In a robot's first axis, a ring gear drives the hollow input of a reducer while cables pass through its middle. The datum is the input's lower end face, which ends in a spigot 99.97 mm across and has six M5 threads, 13 mm deep, on an 89 mm circle. A motor pinion of module 2.5 with 28 teeth stands 140 mm off the axis, with its teeth from 2 to 24 mm below the datum, and the reduction has to be 3 to 1. A ball bearing of 110 × 140 × 16 supports the gear from 28 to 44 mm below; a fixed sleeve 70 mm across runs through the middle. The greased chamber is 232 mm wide down to 26 mm below the datum, narrows there to the bearing's seat and ends 47 mm below. The gear carries 138 N·m at peak and turns at 1,170 rpm. 40 a year.

Centre distance and ratio give 84 teeth, 215 mm over the tips. The tooth force is 138/0.105 = 1.3 kN. I make the teeth 20 mm wide, so they stay within the pinion's 22 even if the two sit 1 mm apart in height.

The piece is turned and hobbed from 16MnCr5, case hardened for the flanks and then ground on its seats. A 3 mm recess of 100 mm centres it on the input. Below the teeth, a 118 mm shoulder locates the bearing on a seat ground to 110.01, a tight fit for the turning ring.

The bore is 76 mm and leaves 3 mm round the fixed sleeve. Six M5 screws on an 89 mm circle come up from below, with heads sunk 6 mm so that nothing stands out in the chamber. At 10 kN each and a friction of 0.12 they hold 6 × 10,000 × 0.12 × 0.0445 = 320 N·m.

The model, in build123d:

```python
"""Centre gear. z = 0 is its upper end, 3 above the datum, which is the input's lower end face."""

import math
from collections import namedtuple
from build123d import *

Bolts = namedtuple("Bolts", "d length grip spots head", defaults=["ISO4762"])  # grip: from the joint face to the head
Teeth = namedtuple("Teeth", "module count z0 z1 backlash", defaults=[0.07])  # backlash: how much thinner a tooth is cut, in modules
Round = namedtuple("Round", "outer inner grooves bore_grooves", defaults=[(), (), ()])  # rows of (diameter, from z, to z)
Cut = namedtuple("Cut", "kind plane spots d depth core lead outline", defaults=[0, 0, None])


def polar(radius, angle):
    return radius * math.cos(math.radians(angle)), radius * math.sin(math.radians(angle))


def circle_of(count, diameter):
    return tuple(polar(diameter / 2, (k + 0.5) * 360 / count) for k in range(count))


CENTRE = ((0, 0),)
LEAD_IN = 0.5
DRILL_POINT = 140
PRESS = 0.01  # interference of a tight bearing seat; up to twice this round the larger outer rings
PITCH = {3: 0.5, 4: 0.7, 5: 0.8, 6: 1, 8: 1.25, 10: 1.5, 12: 1.75, 16: 2, 20: 2.5}
TAP_DRILL = {3: 2.5, 4: 3.3, 5: 4.2, 6: 5, 8: 6.8, 10: 8.5, 12: 10.2, 16: 14, 20: 17.5}
CLEARANCE = {3: 3.4, 4: 4.5, 5: 5.5, 6: 6.6, 8: 9, 10: 11, 12: 13.5, 16: 17.5, 20: 22}
COUNTERBORE = {4: 8, 5: 10, 6: 11, 8: 15, 10: 18, 12: 20, 16: 26, 20: 40}
CENTRE_TEETH = Teeth(2.5, 84, -26, -6)
CENTRE_GEAR = Round(((110 + PRESS, -48, -31), (118, -31, -26), (215, -26, -6), (112, -6, 0)), ((76, -48, -3), (100, -3, 0)))
CENTRE_BOLTS = Bolts(5, 50, 39, circle_of(6, 89))
WAYS = {"+X": (1, 0, 0), "-X": (-1, 0, 0), "+Y": (0, 1, 0), "-Y": (0, -1, 0), "+Z": (0, 0, 1), "-Z": (0, 0, -1)}


def side(way, x=0, y=0, z=0):
    """The plane through a point that looks along an axis."""
    return Plane((x, y, z), WAYS["+Y" if "X" in way else "+X"], WAYS[way])


def linked(bends):
    """A face bounded by arcs (three points) and sharp corners (one point), with straight lines between them."""
    edges = []
    for bend, following in zip(bends, bends[1:] + bends[:1]):
        if len(bend) == 3:
            edges.append(Edge.make_three_point_arc(*bend))
        if (bend[-1] - following[0]).length > 1e-6:
            edges.append(Edge.make_line(bend[-1], following[0]))
    face = Face(Wire(edges))
    return face if face.normal_at().Z > 0 else linked([bend[::-1] for bend in bends[::-1]])


def rounded(corners):
    """A polygon through (x, y, corner radius)."""
    points, bends = [Vector(x, y) for x, y, _ in corners], []
    for k, (point, (_, _, radius)) in enumerate(zip(points, corners)):
        back, on = (points[k - 1] - point).normalized(), (points[(k + 1) % len(points)] - point).normalized()
        if radius:
            half = math.radians(back.get_angle(on)) / 2
            leg, rise = radius / math.tan(half), radius / math.sin(half) - radius
            bends.append([point + back * leg, point + (back + on).normalized() * rise, point + on * leg])
        else:
            bends.append([point])
    return linked(bends)


def oblong(x0, x1, y0, y1, radius=0):
    return rounded([(x0, y0, radius), (x1, y0, radius), (x1, y1, radius), (x0, y1, radius)])


def prism(sketch, z0, z1, plane=Plane.XY, mode=Mode.ADD):
    extrude(plane.offset(z0) * sketch, z1 - z0, dir=plane.z_dir, mode=mode)


def spun(profile, plane=Plane.XY, mode=Mode.ADD):
    """Revolves a profile of (radius, height, corner radius) about the plane's normal."""
    revolve(plane * (Plane.XZ * rounded(profile)), Axis(plane.origin, plane.z_dir), mode=mode)


def ring(outside, inside, z0, z1, plane=Plane.XY, mode=Mode.ADD):
    spun([(inside / 2, z0, 0), (outside / 2, z0, 0), (outside / 2, z1, 0), (inside / 2, z1, 0)], plane, mode)


def steps_profile(rows, outward, lead=LEAD_IN):
    """Corners of a stepped diameter, with a lead-in on each projecting edge."""
    corners = []
    for k, (d, z0, z1) in enumerate(rows):
        for z, inward, other in ((z0, 1, k - 1), (z1, -1, k + 1)):
            projects = not 0 <= other < len(rows) or (d - rows[other][0]) * outward > 0
            edge = [(d / 2 - outward * lead, z), (d / 2, z + inward * lead)] if projects else [(d / 2, z)]
            corners += edge[::inward]
    return corners


def turned(shape, plane=Plane.XY):
    inside = steps_profile(shape.inner, -1) if shape.inner else [(0, shape.outer[0][1]), (0, shape.outer[-1][2])]
    spun([(r, z, 0) for r, z in steps_profile(shape.outer, 1) + inside[::-1]], plane)
    for d, z0, z1 in shape.grooves:
        ring(d + 6, d, z0, z1, plane, Mode.SUBTRACT)
    for d, z0, z1 in shape.bore_grooves:
        ring(d, 0, z0, z1, plane, Mode.SUBTRACT)


def flank(module, count, backlash):
    """(radius, half the tooth's angle) from root to tip of a 20 degree involute."""
    pitch, pressure = module * count / 2, math.radians(20)
    base, root, tip = pitch * math.cos(pressure), pitch - 1.25 * module, pitch + module
    low = max(base, root + 0.3 * module)

    def half(radius):
        roll = math.acos(min(base / radius, 1))
        return math.degrees((math.pi * module / 2 - backlash) / (2 * pitch) + math.tan(pressure) - pressure - math.tan(roll) + roll)

    return [(root, half(low) + math.degrees(0.22 * module / root)), (root + 0.3 * module, half(low)), *((r, half(r)) for r in (low, (2 * low + tip) / 3, tip))]


def gear_outline(teeth):
    """A spur gear with a tooth on +x."""
    step, rows, bends = 360 / teeth.count, flank(teeth.module, teeth.count, teeth.backlash * teeth.module), []
    for k in range(teeth.count):
        rising, falling = ([Vector(*polar(r, k * step + way * a)) for r, a in rows] for way in (-1, 1))
        bends += [rising[:1], rising[1:2], rising[2:], falling[:1:-1], falling[1:2], falling[:1]]
    return linked(bends)


def keyway_reach(bore, key):
    return bore / 2 + key.proud + 0.3


def cut_keyway(bore, key, z0, z1):
    for way in key.sides:
        prism(oblong(0, WAYS[way][0] * keyway_reach(bore, key), -key.width / 2, key.width / 2), z0, z1, mode=Mode.SUBTRACT)


def drilled(plane, d, depth, spots=CENTRE):
    return [Cut("drill", plane, spots, d, depth)]


def cleared(plane, bolts, sunk=0, washer=None):
    """Clearance holes over a joint face, countersunk or with counterbores "sunk" deep; a washer is part of the grip."""
    grip, counterbore = (bolts.grip - washer[2], washer[1] + 1) if washer else (bolts.grip, COUNTERBORE.get(bolts.d))
    top = plane.offset(grip + sunk)
    cuts = [Cut("counterbore", top, bolts.spots, counterbore, sunk)] if sunk else []
    cuts += drilled(top, CLEARANCE[bolts.d], grip + sunk + 1, bolts.spots)
    return cuts + [Cut("countersink", top, bolts.spots, 2.24 * bolts.d, 1.12 * bolts.d)] * (bolts.head == "ISO10642")


def pilot_hole(cut):
    """Diameter and depth of the drill that goes ahead of a tap or reamer."""
    if cut.kind == "tap":
        return TAP_DRILL[cut.d], cut.depth + 2 * PITCH[cut.d]
    return (cut.d - 0.2, cut.depth + 1) if cut.kind == "ream" else (cut.d, cut.depth)


def cut_profile(cut):
    r, (d, deep) = cut.d / 2, pilot_hole(cut)
    point = [(d / 2, -deep), (0, -deep - d / 2 / math.tan(math.radians(DRILL_POINT / 2)))]
    if cut.kind == "journal":
        return [(r - cut.lead, 0), (cut.core / 2, 0), (cut.core / 2, -cut.depth), (r, -cut.depth), (r, -cut.lead)]
    mouth = [(0, 0), (r + cut.lead, 0), (r, -cut.lead)] if cut.lead else [(0, 0), (r, 0)]
    if cut.kind in ("tap", "ream"):
        return mouth + [(r, -cut.depth), (d / 2, -cut.depth)] + point
    return mouth + {"drill": point, "countersink": [(0, -cut.depth)]}.get(cut.kind, [(r, -cut.depth), (0, -cut.depth)])


def machine(cuts):
    """Takes the cuts from the piece in hand: faces and seats one by one, then all holes."""
    holes = []
    for cut in cuts:
        if cut.kind == "gland":
            outer, inner = (cut.outline.outer_wire().offset_2d(way * cut.d / 2) for way in (1, -1))
            room = Solid.extrude(Face(outer, [inner]), (0, 0, -cut.depth))
        elif cut.outline:
            room = Solid.extrude(cut.outline, (0, 0, -cut.depth))
        else:
            room = Solid.revolve(Plane.XZ * rounded([(r, z, 0) for r, z in cut_profile(cut)]), 360, Axis.Z)
        rooms = [cut.plane.location * Pos(x, y) * room for x, y in cut.spots]
        if cut.kind in ("face", "seat", "lead_in", "pocket", "journal"):
            add(rooms, mode=Mode.SUBTRACT)
        else:
            holes += rooms
    if holes:
        add(holes, mode=Mode.SUBTRACT)


CENTRE_GEAR_FACE = side("-Z", z=CENTRE_GEAR.inner[-1][1])
CENTRE_GEAR_CUTS = cleared(CENTRE_GEAR_FACE, CENTRE_BOLTS, 6)
shape = CENTRE_GEAR
teeth = CENTRE_TEETH
key = None
cuts = CENTRE_GEAR_CUTS

with BuildPart() as piece:
    rim = teeth.module * (teeth.count - 4) if teeth else 0
    turned(shape._replace(outer=[(rim if teeth and z0 == teeth.z0 else d, z0, z1) for d, z0, z1 in shape.outer]))
    if key:
        bore, z0, z1 = min(shape.inner)
        cut_keyway(bore, key, z0, z1)
    machine(cuts)
    if teeth:
        prism(Face(gear_outline(teeth).outer_wire(), [Wire.make_circle(rim / 2 - 1)]), teeth.z0, teeth.z1)

result = piece.part
```
